Hall sensors in a scooter motor stand off their circuit board on long bare legs, which pass between copper windings and steel laminations. Each leg needs an insulator.

- Leg: 0.4 mm square, 12.2 mm from the board's face (datum) to the sensor body.
- Three legs per sensor, at 1.27 mm pitch beside the body and 2.35 mm at the board. The outer two run straight for 0.8 mm from the body, then slant by 5.4°.
- The leg enters a 0.8 mm hole in the board, which the insulator must not enter.
- The body's underside is 1.5 mm deep across the row of legs.
- Cover at least 90% of every leg; one part for all positions.
- It goes on by hand over the leg's free end, before the sensor meets the board. It then takes light finger pressure between the two.
- The leg is soldered on the board's far side, with an iron at 350 °C for up to 5 s.
- In service: -20 to 100 °C, 5 V.
- 900,000 a year.

Solder heat travels up the leg, so I choose PTFE, which keeps its shape where PVC would soften. A plain tube does the whole job: it is bought extruded and cut to length with a blade, with no other work on it.

The bore is 0.7 mm. The leg measures 0.57 mm across its corners, so the tube slides on with 0.13 mm of play, and its thin wall follows the small bend in an outer leg. The outside is 1.0 mm. That is wider than the 0.8 mm hole, so the end rests on the board, yet neighbours at 1.27 mm pitch still have 0.27 mm between them when centred on their legs.

The length is 12.1 mm, just under the 12.2 mm gap, so the sleeve does not hold the sensor off its height. It covers 99% of the leg, also on the slanted ones, whose path is only 0.05 mm longer. Body and board trap it, so it needs no glue.

The part in CadQuery (millimetres):

```python
"""Sleeve. Insulates one leg, trapped between body and board; a jig sets the sensor's height for soldering.

Origin at mid-length, 6.05 mm above the end that rests on the board; z runs along the leg.
"""

import cadquery as cq

STANDOFF = 12.2  # board to body
SLEEVE_D = 1.0
SLEEVE_BORE = 0.7
SLEEVE_LENGTH = STANDOFF - 0.1  # drawn straight; the thin tube follows the bend at an outer leg's root

result = (
    cq.Workplane("XY")
    .circle(SLEEVE_D / 2)
    .circle(SLEEVE_BORE / 2)
    .extrude(SLEEVE_LENGTH / 2, both=True)
)
```
